A drone's pusher motor has a controller that runs for hours in a closed fuselage. Its heat must go out through the belly.

The controller measures 54 x 25 x 10.4 mm, and its wide face may be bonded. I expect about 10 W in cruise and up to 40 W for short bursts. Air passes under the belly at 21 m/s, front to back.

The opening is a pocket of 80.6 x 44.6 mm, entered from below, with a flat ledge at its top. The ledge leaves a window of 74 x 29 mm for the controller. Four pilot holes for 2.2 mm tapping screws lie in it, 60 mm apart lengthwise and 37 mm across. The outer skin is about 4 mm below the ledge.

The controller should come out with whatever cools it, using a screwdriver only. Expect rain and grass. One per aircraft, 60 a year.

Air flows along the belly, so straight fins in that direction work, and a straight-finned section can simply be sawn from heat-sink profile. Aluminium 6063 is the usual alloy for it and conducts well. Four drilled holes and anodising finish the plate.

The base is 80 x 44 x 2 mm and fits the pocket with 0.3 mm all round. Its back is flat, and the controller is bonded there, so both come out downward after four screws.

Eight fins, 1.2 mm thick and 8 mm high, stand 4 mm apart. Base and fins reach 10 mm below the ledge, so about 6 mm of fin stands in the free air. With some 135 cm² of surface I estimate 0.7 W/K. That is 14 K above the air at 10 W, and 57 K if 40 W lasted; both are to be tested.

The fins take up only the middle 29 mm of the width. This leaves flat margins for the screw heads, whose 2.5 mm holes lie 18.5 mm from the centre.

The part in build123d (millimetres):

```python
"""Cooling plate. The pusher's controller is bonded to its back by its wide face, and comes out with it."""

from build123d import *

X = Vector(1, 0, 0)
ADD = Mode.ADD
CUT = Mode.SUBTRACT
SIDES = (-1, 1)  # left, right
SMALL_CLEAR = 2.5
COOLER = (80, 44, 2)
COOLER_SCREWS = (60, 37)
FIN_COUNT = 8
FIN_PITCH = 4
FIN_T = 1.2
FIN_H = 8


def round_bar(a, b, d, mode=ADD):
    """A cylinder from a to b: a boss, or with CUT a hole."""
    a, b = Vector(a), Vector(b)
    with Locations(Plane(a, z_dir=b - a)):
        Cylinder(d / 2, (b - a).length, align=(Align.CENTER, Align.CENTER, Align.MIN), mode=mode)


def upright(at, z, d, mode=ADD):
    """A cylinder along z through the point (x, y)."""
    round_bar((*at, z[0]), (*at, z[1]), d, mode)


def outline(corners, grow=0.0):
    """A flat face from corners (u, v) or (u, v, radius), grown all round."""
    with BuildSketch() as sketch:
        with BuildLine():
            Polyline(*[c[:2] for c in corners], close=True)
        make_face()
        for u, v, radius in (c for c in corners if len(c) > 2):
            fillet(sketch.vertices().sort_by_distance((u, v, 0))[0], radius)
        if grow:
            offset(amount=grow, kind=Kind.INTERSECTION)
    return sketch.sketch.face()


def along_x(face, x, mode=ADD):
    """Extrudes a face drawn in (y, z)."""
    extrude(Plane.YZ.offset(x[0]) * face, x[1] - x[0], dir=X, mode=mode)


def corners(size):
    return [(i * size[0] / 2, k * size[1] / 2) for i in SIDES for k in SIDES]


def cooler_section():
    """Corners (y, z) of the heat-sink profile, its fins down."""
    _, wide, base = COOLER
    fins = [(FIN_PITCH * (k - (FIN_COUNT - 1) / 2) + u * FIN_T / 2, -base - v * FIN_H) for k in range(FIN_COUNT) for u, v in ((-1, 0), (-1, 1), (1, 1), (1, 0))]
    return [(wide / 2, 0), (-wide / 2, 0), (-wide / 2, -base), *fins, (wide / 2, -base)]


with BuildPart() as sink:
    along_x(outline(cooler_section()), (-COOLER[0] / 2, COOLER[0] / 2))
    for at in corners(COOLER_SCREWS):
        upright(at, (-COOLER[2], 0), SMALL_CLEAR, CUT)

result = sink.part
```
